The upper half of the hood over a moving head's motor, 120 a year. Measure from the middle of the hood's front face at its lower edge, y to the back and z up: the lower half is 144 mm wide outside, its front wall ends at z = 119, and its side walls are trimmed to follow this piece, which is welded to them. The motor fills x = ±30, y = 11 to 71, up to z = 139. Behind it a cover's top lies at z = 31, and an air valve block starts at y = 146. A guide with nine slots for tubes is screwed on top with two M3 screws at x = ±45, y = 40, and is taken off for repairs when the inside can no longer be reached.

The piece is a single strip of 1.5 mm DC01, 144 mm wide, laser-cut and bent three times: up the back, over the top, and down a 45 degree slope to a short lip that meets the front wall at z = 119.

The top lies at z = 155, which leaves 14.5 mm over the motor for warm air. The slope takes off 23 mm in height and depth, and still clears the motor's front edge by 1.3 mm. The back stands at y = 125, clear of the valve block, and ends at z = 32, 1 mm above the cover behind, so the two don't rub.

The tube guide's screws can't have loose nuts, because nobody can reach inside once the hood stands over the motor. Two 4.2 mm holes take self-clinching M3 nuts instead. The piece is powder coated together with the lower half.

CAD program (build123d, mm):

```python
"""Hood top."""

from collections import namedtuple
from build123d import *

UP = (0, 0, 1)
BACK = (0, 1, 0)
RIGHT = (1, 0, 0)


def grid(us, vs):
    return [(u, v) for u in us for v in vs]


def both(size, centre=0):
    return (centre - size, centre + size)


def moved(points, by):
    return [(u + by[0], v + by[1]) for u, v in points]


CLINCH = {3: (4.2, 6.3, 1.5), 4: (5.4, 7.9, 2)}
DECK_Z = 750
SKIN = 2
THIN = 1.5
Guide = namedtuple("Guide", "w h pitch screw seat length holes block_w block_l block_h gap across along depth")
Y_GUIDE = Guide(15, 15, 60, 4, 9.7, 578, 10, 34, 61.4, 28, 4.3, 26, 26, 5)
AXIS_H = 32
HOUSING_H = 29
TROUGH_Z = DECK_Z + 5
BED_T = 15
BED_Z = TROUGH_Z + SKIN
BED_TOP = BED_Z + BED_T
X_AXIS_Z = BED_TOP + AXIS_H
SADDLE_T = 15
CHEEK = 22
BRIDGE_T = 12
SADDLE_Z = X_AXIS_Z + HOUSING_H
BRIDGE_Z = SADDLE_Z + SADDLE_T + CHEEK
BRIDGE_TOP = BRIDGE_Z + BRIDGE_T
RAM_Z = BRIDGE_TOP + Y_GUIDE.block_h
RAM_COVER_TOP = 132
HOOD_W, HOOD_Y, HOOD_Z, HOOD_BEVEL, HOOD_SEAM = 144, (445, 570), (1011, 1166), 23, 36
COMB_Y = 472
COMB_SCREWS = grid(both(45), [13])


def xy(points, z):
    return [(x, y, z) for x, y in points]


def at(points, way=UP):
    """A place on each point, with its z along way."""
    across = RIGHT if abs(way[0]) < 0.5 else BACK
    return [Plane(p, x_dir=Vector(across) - Vector(way).normalized() * Vector(across).dot(Vector(way).normalized()), z_dir=way).location for p in points]


def boss(points, way, d, length, mode=Mode.ADD):
    with Locations(*at(points, way)):
        Cylinder(d / 2, length, align=(Align.CENTER, Align.CENTER, Align.MIN), mode=mode)


def drill(points, way, d, depth):
    """Holes in a face that looks along way."""
    boss(points, tuple(-v for v in way), d, depth, Mode.SUBTRACT)


def folded(plane, corners, t):
    """Section of a folded sheet: corners of one face, the metal to their left, bends with an inside radius of t."""
    points = [Vector(*c) for c in corners]
    ways = [(b - a).normalized() for a, b in zip(points, points[1:])]
    lefts = [Vector(-w.Y, w.X) for w in (ways[0], *ways, ways[-1])]
    others = [p + (a + b) * (t / (1 + a.dot(b))) for p, a, b in zip(points, lefts, lefts[1:])]
    with BuildSketch(plane) as face:
        Polygon(*points, *others[::-1], align=None)
        for point, other, a, b in zip(points[1:], others[1:], ways, ways[1:]):
            outer, inner = (point, other) if a.cross(b).Z > 0 else (other, point)
            fillet(face.vertices().sort_by_distance(outer)[0], 2 * t)
            fillet(face.vertices().sort_by_distance(inner)[0], t)
    return face.sketch


depth, height = HOOD_Y[1] - HOOD_Y[0], HOOD_Z[1] - HOOD_Z[0]
corners = [(depth, RAM_Z + RAM_COVER_TOP + 1 - HOOD_Z[0]), (depth, height), (HOOD_BEVEL, height), (0, height - HOOD_BEVEL), (0, height - HOOD_SEAM)]
with BuildPart() as part:
    extrude(folded(Plane.YZ, corners, THIN), HOOD_W / 2, both=True)
    drill(xy(moved(COMB_SCREWS, (0, COMB_Y - HOOD_Y[0])), height), UP, CLINCH[3][0], THIN)

result = part.part
```
